The lidars low on our tow tractor's body hang under a bracket arm, where carts can strike them and rain runs down on them. Each needs a cover on top of the arm.

Datum: the arm's upper face, on the lidar's axis. The arm is 5 mm thick and 104 wide, with two 6.6 mm holes 80 apart. The lidar is 103 across, with M6 threads 14 deep behind those holes. Its beams start 41 below the datum and must stay free up to 20° above level, all round. The nearest wall is 126 from the axis. Expect knocks from the side and all weathers. Three a tractor, 180 a year.

A knock should meet the cover before the lidar, so it is a solid disc 214 mm across. It stands out 55 mm beyond the lidar all round and leaves 19 mm to the nearest wall.

It is turned from aluminium 6061-T6, which needs no tool at 180 a year and does not rust where the coating gets chipped. At 25 mm thick it weighs about 1.9 kg, the price of a solid rim.

The underside is flat for the middle 110 mm, where it sits on the arm, then rises 10 mm to the rim. That lifts the free view from 21° to about 26° above level. But the same slope alone would lead rain from the rim inward to the arm and the lidar. So a drip groove is turned in the underside, 8 mm wide and at least 5 mm deep, on a 190 mm circle: rain lets go at its outer edge, 47 mm outside the lidar. A hanging drop is about 5 mm across and would bridge a narrow one. Two 6.6 mm holes 80 apart take M6 x 40 screws, which pass cap and arm and reach 10 mm into the lidar. So one pair of screws holds both.

CAD program (CadQuery, mm):

```python
"""Corner cap."""

import cadquery as cq

SIDES = (-1, 1)  # one screw hole on each side of the axis
CLEAR = {3: 3.4, 4: 4.5, 5: 5.5, 6: 6.6, 8: 9, 10: 11, 12: 13.5, 14: 15.5, 16: 17.5, 20: 22}
LIDAR_HOLES = 40

LIDAR_SCREWS = [(s * LIDAR_HOLES, 0) for s in SIDES]

cap = (
    cq.Workplane("XZ")
    .polyline([(0, 0), (55, 0), (106, 10), (107, 11), (107, 22), (104, 25), (0, 25)])
    .close()
    .revolve(360, (0, 0, 0), (0, 1, 0))
)

# drip groove: stops the rain that runs inward under the slope
groove = cq.Workplane("XY").circle(99).circle(91).extrude(13.7)

result = (
    cap.cut(groove)
    .faces(">Z")
    .workplane(origin=(0, 0, 25))
    .pushPoints(LIDAR_SCREWS)
    .hole(CLEAR[6])
)
```
